At the dock, a sprung finger presses on a bronze strip on the left of the mower's camera housing. This part carries that strip and fills the opening round it. 60,000 a year.

Datum: centre line x=0, rear axle y=0, ground z=0. The opening runs from x=33 to 58 and y=−411 to −342; the outer surfaces of roof and camera tower beside it are supplied. A boss at (25,−385), face z=180, takes a 2.9 mm screw from below.

The strip is 1.2 mm thick, centred at y=−377, z=187, and rises 4.5° toward the rear. It is 56 mm long at its outer edge, x=51.5, and 54 at x=31. A 9.5 mm tab runs on inward to x=19 for the lead. The outer edge must stay bare.

The finger pushes inward with 10 N; the current is 2.2 A at 21 V. Rain and sun.

Moulding ASA round the strip fixes it without screws or glue, and leaves no loose slot for water to sit in. Both mould halves hold the bronze while the plastic fills.

The skin is 3 mm thick, follows roof and tower, and stands 0.4 mm back from the opening. From it a ledge reaches out to x=50.5, tapering from about 8 mm high at the skin to 6.0. At its tip there is 2.2 mm of plastic above the strip and 2.6 below, and the bronze stands 1 mm proud for the finger. The strip narrows inward, so the finger's 10 N wedges it tighter into the plastic. Outward, the plastic's shrinkage alone would grip it: ASA doesn't bond to bronze, and pushing the connector onto the tab, with up to about 100 N, drives the strip the way its taper frees it. So two plugs of ASA lock it, through 4 mm holes at x=44, 15 mm to either side of its middle; the strip's designer is asked for these holes. The tab lies 18 mm behind the strip's middle, so the rear plug takes the most: 100 × 33/30 = 110 N. Sheared at two faces, it carries 4.4 MPa, where ASA bears some 25.

The strip's inner end and tab stay bare for the lead's connector. A level tab, 12 mm wide and 3 mm thick, runs inward to the housing's boss and takes the one screw in an open slot.

CAD program (CadQuery, mm):

```python
"""Left wing."""

import math
import cadquery as cq

RIB_DRAFT = 0.6
SMALL_SCREW = 2.9  # thread-forming screws for plastics
CLEAR = {SMALL_SCREW: 3.3}
ROOF_X = (0, 38, 76, 108, 138, 166, 192, 215)
ROOF_BACKSWEEP = (0, 2, 9, 24, 44, 62, 76, 86)
ROOF_ROWS = [  # y in the middle, share of the backsweep, heights
    (166, 0.45, (164, 164, 165, 166, 167, 164, 157, 151)),
    (140, 0.7, (193, 193, 196, 200, 205, 205, 198, 191)),
    (122, 1, (215, 215, 218, 223, 231, 236, 234, 225)),
    (106, 1, (221, 220, 220, 227, 236, 240, 234, 225)),
    (70, 0.75, (224, 223, 222, 229, 237, 241, 235, 226)),
    (25, 0.4, (227, 226, 224, 228, 238, 242, 236, 226)),
    (-20, 0.1, (229, 228, 225, 228, 237, 242, 237, 225)),
    (-55, 0, (231, 230, 226, 228, 235, 240, 232, 218)),
    (-90, 0, (233, 232, 227, 226, 229, 227, 215, 203)),
    (-130, 0, (233, 232, 227, 224, 219, 210, 197, 186)),
    (-175, 0, (231, 230, 226, 221, 207, 191, 179, 169)),
    (-225, 0, (225, 223, 220, 214, 198, 178, 163, 151)),
    (-275, 0, (213, 212, 208, 202, 190, 173, 154, 137)),
    (-325, 0, (196, 195, 189, 183, 175, 161, 143, 127)),
    (-380, 0, (167, 166, 160, 154, 148, 141, 129, 117)),
    (-435, 0, (133, 132, 128, 123, 119, 116, 112, 108)),
]
COVER_WALL = 3
TAB = 3
TOWER_FOOT, TOWER_HEAD = (54, -425.5, 110), (38, -416.5, 200)  # half width, front, z
TOWER_TOP_Z, TOWER_TOP_Y, TOWER_SLOPE, TOWER_BLEND = 190, -410, 4.5, 4.5
WING = [(33, -411, 0), (58, -409.5, 5), (52, -344, 3), (33, -342.5, 0)]
WING_TIP_X, CONTACT_Y, CONTACT_Z = 50.5, -377, 187
CONTACT_L, CONTACT_T, CONTACT_ROOT_X = 56, 1.2, 31
CONTACT_HOLES, CONTACT_HOLE_D = [(44, -15), (44, 15)], 4  # the plastic fills these holes in the strip, and locks it
BLADE_TAB, BLADE_TAB_Y = (9.5, 12), 18  # a flat tab to DIN 46244, 9.5 x 1.2, takes the charge lead's receptacle
WING_BOSS = (25, -385)
WING_LUG_Z = 180


def tan(degrees):
    return math.tan(math.radians(degrees))


def rect(x0, x1, y0, y1, r=0):
    return [(x0, y0, r), (x1, y0, r), (x1, y1, r), (x0, y1, r)]


def outline(points, z=0, grow=0):
    """A closed wire of lines and tangent arcs at height z, grown outward by so much."""
    flat = [cq.Vector(p[0], p[1], z) for p in points]
    sense = math.copysign(1, sum(a.cross(b).z for a, b in zip(flat, flat[1:] + flat[:1])))
    bends = []
    for before, here, after, point in zip(flat[-1:] + flat[:-1], flat, flat[1:] + flat[:1], points):
        a, b = (here - before).normalized(), (after - here).normalized()
        half = math.tan(a.getAngle(b) / 2)
        corner = here + cq.Vector(a.y + b.y, -a.x - b.x, 0) * (sense * grow / (1 + a.dot(b)))
        radius = min(point[2], 0.46 * min((here - before).Length, (after - here).Length) / half) if len(point) > 2 else 0
        reach = radius and half * max(radius + grow * math.copysign(1, sense * a.cross(b).z), 0.3)
        bends.append((corner - a * reach, a, corner + b * reach))
    edges = []
    for (start, way, end), following in zip(bends, bends[1:] + bends[:1]):
        if start != end:
            edges.append(cq.Edge.makeTangentArc(start, way, end))
        edges.append(cq.Edge.makeLine(end, following[0]))
    return cq.Wire.assembleEdges(edges)


def prism(points, z0, z1):
    """An outline extruded from z0 to z1."""
    return cq.Workplane(obj=cq.Solid.extrudeLinear(outline(points, z0), [], cq.Vector(0, 0, z1 - z0)))


def loft(wires):
    return cq.Workplane(obj=cq.Solid.makeLoft(wires, True))


def sloped(body, y, z):
    """Tilt a body like the camera tower's top, which falls toward the nose, and put it at y and z."""
    return body.rotate((0, 0, 0), (1, 0, 0), TOWER_SLOPE).translate((0, y, z))


def blend(values, t):
    """The cubic B-spline of a row of control values at t."""
    k = min(int(t), len(values) - 2)
    s, row = t - k, [2 * values[0] - values[1], *values, 2 * values[-1] - values[-2]]
    weights = (1 - s) ** 3, 3 * s ** 3 - 6 * s * s + 4, 3 * (s + s * s - s ** 3) + 1, s ** 3
    return sum(w * v for w, v in zip(weights, row[k:k + 4])) / 6


def across(half, u, sign=1):
    return blend([sign * v for v in half[:0:-1]] + list(half), u)


def roof_point(u, v):
    back = across(ROOF_BACKSWEEP, u)
    return cq.Vector(
        across(ROOF_X, u, -1),
        blend([y - share * back for y, share, _ in ROOF_ROWS], v),
        blend([across(z, u) for *_, z in ROOF_ROWS], v),
    )


def roof(depth):
    """All that lies deeper than this under the roof."""
    def point(u, v):
        p = roof_point(u, v)
        return p + (roof_point(u + 0.01, v) - p).cross(roof_point(u, v + 0.01) - p).normalized() * depth
    net = [[point(i / 2, j / 2) for i in range(4 * len(ROOF_X) - 3)] for j in range(2 * len(ROOF_ROWS) - 1)]
    face = cq.Face.makeSplineApprox(net, tol=0.04, minDeg=3, maxDeg=3)
    return cq.Workplane(obj=cq.Solid.extrudeLinear(face, cq.Vector(0, 0, -250)))


def fork(width, length, screw, thick=TAB):
    """A level tab under z = 0 that runs from y = length to an open slot for a screw at the origin; it tapers toward its tip."""
    slot, half, slope = CLEAR[screw] / 2, width / 2, tan(0.55)
    plan = [(-half, length), (0.5 - half, -5, 2), (-slot - 0.1, -5), (-slot, slot, slot), (slot, slot, slot), (slot + 0.1, -5), (half - 0.5, -5, 2), (half, length)]
    wedge = [(-6, -7 * slope), (length + 1, length * slope), (length + 1, -thick - length * slope), (-6, 7 * slope - thick)]
    return prism(plan, 1, -thick - 1).intersect(
        cq.Workplane("YZ").polyline(wedge).close().extrude(width, both=True)
    )


def tower(wall):
    """The camera tower, less a wall of this thickness."""
    body = loft([outline(rect(-w, w, front, -300, 7), z, -wall) for w, front, z in (TOWER_FOOT, TOWER_HEAD)])
    top = (
        loft([outline(rect(-35, 35, -3, 130, 6), z - wall, grow - wall * 0.4) for z, grow in ((0, 0), (-95, 110))])
        .faces(">Z").edges().fillet(TOWER_BLEND - wall)
    )
    return body.intersect(sloped(top, TOWER_TOP_Y, TOWER_TOP_Z))


def wing_opening(grow=0):
    return loft([outline(WING, 200, grow), outline(WING, 140, grow + 60 * tan(RIB_DRAFT))])


def contact_outline():
    half, tip, root, end = CONTACT_L / 2, WING_TIP_X + 1, CONTACT_ROOT_X, CONTACT_ROOT_X - BLADE_TAB[1]
    rear, front = (BLADE_TAB_Y + s * BLADE_TAB[0] / 2 for s in (1, -1))
    return [(tip, -half, 2), (tip, half, 2), (root, half - 1, 1.5), (root, rear, 1), (end, rear, 1.5), (end, front, 1.5), (root, front, 1), (root, 1 - half, 2)]


def wing_blank():
    side = cq.Location(cq.Plane.named("YZ"))
    ledge = loft([
        outline(rect(-half, half, low, high, 1), x).moved(side)
        for x, half, low, high in ((34, 31.5, -4.2, 5), (WING_TIP_X, 30, -3.2, 2.8))
    ])
    room = roof(COVER_WALL).union(tower(COVER_WALL))
    lug = fork(12, 15, SMALL_SCREW).rotate((0, 0, 0), (0, 0, 1), -90).translate((*WING_BOSS, WING_LUG_Z))
    return (
        roof(0)
        .union(tower(0))
        .intersect(wing_opening(-0.4))
        .union(sloped(ledge, CONTACT_Y, CONTACT_Z))
        .cut(room)
        .union(lug)
    )


plugs = cq.Workplane().pushPoints(CONTACT_HOLES).circle(CONTACT_HOLE_D / 2).extrude(CONTACT_T)
contact = prism(contact_outline(), 0, CONTACT_T).cut(plugs).translate((0, 0, -CONTACT_T / 2))

result = wing_blank().cut(sloped(contact, CONTACT_Y, CONTACT_Z))
```
